Between the worm and the drive gear that pulls cover film through a tape feeder sits an idle wheel, of which 4,000 a year are needed. It turns on a fixed steel sleeve of 4.96 mm, between a bracket face at z 0 and a film roller's back face at z 4.1, and passes a 9 mm hole in a floor at z 2.9 to 3.9; a right-hand, single-start brass worm of module 0.5 and 6 mm pitch diameter crosses at 90°, 18 mm above the wheel's axis at z 1.7, and an acetal wheel of 50 teeth, whose driven flanks slant 4.8° left-handed, with teeth at z 0.5 to 2.9, has its parallel axis 27.5 mm below. The worm runs at 3,800 rpm at 15 to 35 °C, and when the drive stalls the film pulls with 5 N at a radius of 14.4 mm on the acetal wheel's shaft.

Both centre distances ask for the same pitch radius: 18 - 3 = 15 mm at the worm and 27.5 - 12.5 = 15 mm at the acetal wheel. With module 0.5 that is 60 teeth. As an idler, the wheel does not change the ratio between worm and drive gear.

The teeth slant by 4.8°, the worm's lead angle, and are thinned by 0.08 mm for running play. They are 1.7 mm wide and end 0.7 mm short of the floor. A stall puts 5 x 14.4 / 12.5 = 5.8 N on them. If one tooth took it all at its tip, its root would see about 6 x 5.8 x 0.95 / (1.7 x 0.96²) = 21 MPa, which PA6 bears. PA6 also pairs well with both brass and acetal. Moulding forms the slanted teeth directly, and the wheel turns out of the mould as it is ejected.

The hub is 3.9 mm long, so it guides the wheel better than the toothed disc alone. Its 8 mm front end passes the floor and leaves 0.1 mm to the roller. The bore is 5.1 mm. With that play the wheel can tip until the hub's ends touch, which brings the rim 0.2 / 8 x 15.5 = 0.39 mm forward. Teeth that ended only 0.2 mm short of the floor could rub on it, so their front lies at z 2.2. That leaves 0.7 mm, more than the 0.14 / 3.9 x 15.5 = 0.56 mm of tipping that the bore ever allows. The worm's axis, at z 1.7, still lies 0.5 mm behind the teeth's front.

The part in FreeCAD (millimetres):

```python
"""Worm wheel. Levels count from the feeder's back, so the bracket face, z 0 in the brief, lies at z 4.5 here."""

import FreeCAD as App
import Part
from FreeCAD import Vector
from math import acos, cos, degrees, pi, radians, sin, tan


def polar(r, angle):
    return Vector(r * cos(radians(angle)), r * sin(radians(angle)), 0)


WIDTH = 15
MOULD_DRAFT = 1
ROOT_R = 0.5
MOULDED_RUN = 0.1
END_PLAY = 0.1
MODULE = 0.5
WORM_WHEEL = 60
WHEEL_BACKLASH = 0.08
WHEELS_W = (5, 6.7)  # the teeth end 0.7 short of the floor, as the wheel can tip
NIP_W = 8.6
GEAR_BOSS_D = 8
GEAR_BOSS_W = 4.5
GEAR_BORE = 5
WORM_D = 6
FILM_MOTOR_W = 6.2


def boss(d, w0, w1, draft):
    """A round boss that stands on w0 and is d across at w1."""
    height = abs(w1 - w0)
    return Part.makeCone(d / 2 + height * tan(radians(draft)), d / 2, height, Vector(0, 0, w0), Vector(0, 0, w1 - w0))


def blend_roots(piece, w, radius=ROOT_R):
    """Rounds the foot of the round boss that stands free on level w."""
    # the foot is the only closed edge on this level
    feet = [e for e in piece.Edges if len(e.Vertexes) == 1 and abs(e.CenterOfMass.z - w) < 0.01]
    return piece.makeFillet(radius, feet)


def gear(module, teeth, backlash=0):
    """Involute teeth of 20 degrees, the first on +x, each thinner by backlash; the gaps have round bottoms."""
    pitch = module * teeth / 2
    base, tip, root = pitch * cos(radians(20)), pitch + module, pitch - 1.25 * module
    start = max(base, pitch - 0.9 * module)

    def half(r):
        roll = acos(base / r)
        return degrees((pi * module / 2 - backlash) / (2 * pitch) + tan(radians(20)) - radians(20) - tan(roll) + roll)

    middle = (start + tip) / 2
    edges = []
    for k in range(teeth):
        at = 360 * k / teeth
        for arc in (
            [(start, -half(start)), (middle, -half(middle)), (tip, -half(tip))],
            [(tip, -half(tip)), (tip, 0), (tip, half(tip))],
            [(tip, half(tip)), (middle, half(middle)), (start, half(start))],
            [(start, half(start)), (root, 180 / teeth), (start, 360 / teeth - half(start))],
        ):
            edges.append(Part.Arc(*[polar(r, at + a) for r, a in arc]).toShape())
    return Part.Wire(edges)


def helical(teeth, backlash, w0, w1, hand):
    """Teeth that slant at the worm's lead angle, right-handed if hand is 1; at the worm's level the first lies on +x."""
    slant, r, sections = MODULE / WORM_D, MODULE * teeth / 2, []
    for w in (w0, w1):
        turn = hand * degrees(slant * (w - FILM_MOTOR_W) / r)
        section = gear(MODULE, teeth, backlash)
        section.Placement = App.Placement(Vector(0, 0, w), App.Rotation(Vector(0, 0, 1), turn))
        sections.append(section)
    return Part.makeLoft(sections, True, True)


wheel = helical(WORM_WHEEL, WHEEL_BACKLASH, *WHEELS_W, 1)
wheel = wheel.fuse(boss(GEAR_BOSS_D, WHEELS_W[0], GEAR_BOSS_W + END_PLAY, 60))
wheel = wheel.fuse(boss(GEAR_BOSS_D, WHEELS_W[1], NIP_W - END_PLAY, MOULD_DRAFT))
wheel = blend_roots(wheel, WHEELS_W[1])
wheel = wheel.cut(Part.makeCylinder((GEAR_BORE + MOULDED_RUN) / 2, WIDTH))

result = wheel
Part.show(result)
```
